Design the sheet for a servo motor's stator, which is 33 mm long, has twelve teeth and is to be wound tooth by tooth before the ring is closed. About its axis, the ten-pole rotor is 80.6 mm across and puts some 0.78 T across the gap at up to 250 Hz; outside, an aluminium frame bored to 122 mm is shrunk on, clocked by a 3 mm dowel centred at radius 60.5 on a tooth's middle line, and the ring's seams will be welded from outside without touching that frame. Each tooth takes 51 turns of 0.95 mm wire and a plastic coil former, which needs a 2 mm locating hole at radius 55.5; at 66 sheets a tooth, 15.8 million are needed a year.

The sheet is one 30° segment, so that its tooth stands free for winding. At 250 Hz, 0.5 mm M400-50A is a fair balance of iron loss and price, and millions of sheets call for a fast press.

The bore of 82 mm leaves 0.7 mm to the rotor. A tooth gathers flux over 21.5 mm, so 11 mm of width carries 0.78 × 21.5 / 11 = 1.5 T. The ring behind it carries half of that flux. It is 8 mm deep behind the tooth, but the slot's straight floor and the weld groove leave only 5.4 mm at the seams, which carry 0.78 × 21.5 / 2 / 5.4 = 1.6 T, about as much as the tooth. Tips reach sideways to leave slot mouths of 2.5 mm.

A round tongue on one side enters a groove on the next segment and lines up the ring. The back is cut to 122.1 mm for the shrink fit. It has a notch for the dowel, and at each seam a groove that keeps the weld below the frame's seat. Every segment has the notch, so one die makes them all.

The part in CadQuery (millimetres):

```python
"""Stator lamination. One sheet of a segment: a tooth along x with its share of the ring, a tongue on one side, a groove on the other, and the insulator's peg hole.
Its back has the dowel's notch, and a groove at each seam that keeps the weld under the frame's seat."""

from math import cos, radians, sin, tan
import cadquery as cq

SPIGOT_D = 122
TEETH = 12
STATOR_BORE = 82
STATOR_GRIP = 0.1
SHEET = 0.5
DOWEL_R = 60.5
DOWEL_NOTCH = 3.05
TOOTH_W, TOOTH_TIP, TOOTH_ROOT, SLOT_MOUTH, TONGUE_AT_R, TONGUE_R, WELD_GROOVE_R = 11, 42.5, 53, 2.5, 57.5, 1.2, 0.8
PEG_R = 55.5
PEG_HOLE = 2


def turned(point, angle):
    a = radians(angle)
    return point[0] * cos(a) - point[1] * sin(a), point[0] * sin(a) + point[1] * cos(a)


def lean(height, angle):
    return height * tan(radians(angle))


HALF_SLOT = 180 / TEETH


def slot_side(x, gap):
    """How far from its own axis a tooth's share of the slot reaches at x, less a gap."""
    return lean(x, HALF_SLOT) - gap / cos(radians(HALF_SLOT))


r, back = STATOR_BORE / 2, (SPIGOT_D + STATOR_GRIP) / 2
half = [(r - 3, slot_side(r - 3, SLOT_MOUTH / 2)), (TOOTH_TIP, slot_side(TOOTH_TIP, SLOT_MOUTH / 2)), (TOOTH_TIP, TOOTH_W / 2), (TOOTH_ROOT, TOOTH_W / 2), (TOOTH_ROOT, slot_side(TOOTH_ROOT, 0)), (back + 1, slot_side(back + 1, 0))]
tooth = cq.Workplane("XY").polyline([(x, -y) for x, y in half] + half[::-1]).close().extrude(SHEET)
ring = cq.Workplane("XY").circle(back).circle(r).extrude(SHEET)
tongue = cq.Workplane("XY").pushPoints([turned((TONGUE_AT_R, 0), HALF_SLOT)]).circle(TONGUE_R).extrude(SHEET)
cutouts = (
    cq.Workplane("XY")
    .pushPoints([turned((TONGUE_AT_R, 0), -HALF_SLOT)])
    .circle(TONGUE_R + 0.02)
    .pushPoints([(DOWEL_R, 0)])
    .circle(DOWEL_NOTCH / 2)
    .pushPoints([turned((back, 0), side * HALF_SLOT) for side in (1, -1)])
    .circle(WELD_GROOVE_R)
    .pushPoints([(PEG_R, 0)])
    .circle(PEG_HOLE / 2)
    .extrude(SHEET)
)

result = tooth.intersect(ring).union(tongue).cut(cutouts)
```
